The cast base of a bench-mounted robot arm is open underneath, so that its motor and wiring can be reached. We need the plate that closes it.

The opening is 160 x 120 mm. Around it runs a recess of 188 x 148 mm with 14 mm corner radii, 6 mm deep from the underside, which stands on the bench. From the recess's centre, x forward, the base has M4 threads at x ±87, y ±45.

A bracket with a circuit board, the earth screws and the ties of three cables stands on the plate's inner face. Its M4 nuts are at x -8, y ±38. The earth path from bracket to base runs through the plate. Nothing may touch the bench, screw heads included. Dry indoor use; 1,000 a year.

The plate carries only a board, its bracket and the cables tied to it, so 2 mm steel sheet is enough. It is a flat outline with six holes: laser cutting makes it without a tool.

At 186 x 146 mm, with the recess's 14 mm corners, it drops in with 1 mm to spare all round and rests on the 14 mm ledge. All six holes are 4.5 mm for M4. A button head is 2.2 mm high, so sheet and head together take 4.2 of the 6 mm, and the heads stay 1.8 mm off the bench.

The finish is zinc and not paint, because the bracket's earth has to pass through the faces and screws.

The model, in CadQuery:

```python
"""Bottom plate. The recess's centre, from which the brief measures, is at x = -20; z = 0 is the face toward the bench."""

import cadquery as cq

CLEAR = {3: 3.4, 4: 4.5, 5: 5.5, 6: 6.6, 8: 9, 10: 11, 12: 14}
SHEET = 2


def pairs(*places):
    """Each place and its mirror image across the first axis."""
    return [(u, side * v) for u, v in places for side in (-1, 1)]


BOTTOM_X = -20
BOTTOM_RECESS = (188, 148)
BOTTOM_HOLES = pairs((-107, 45), (67, 45))
BRACKET_X = -47
BRACKET_HOLES = pairs((BRACKET_X + 19, 38))

plate = (
    cq.Workplane("XY")
    .center(BOTTOM_X, 0)
    .rect(*(size - 2 for size in BOTTOM_RECESS))
    .extrude(SHEET)
    .edges("|Z")
    .fillet(14)
)
bores = (
    cq.Workplane("XY")
    .pushPoints(BOTTOM_HOLES + BRACKET_HOLES)
    .circle(CLEAR[4] / 2)
    .extrude(SHEET)
)

result = plate.cut(bores)
```
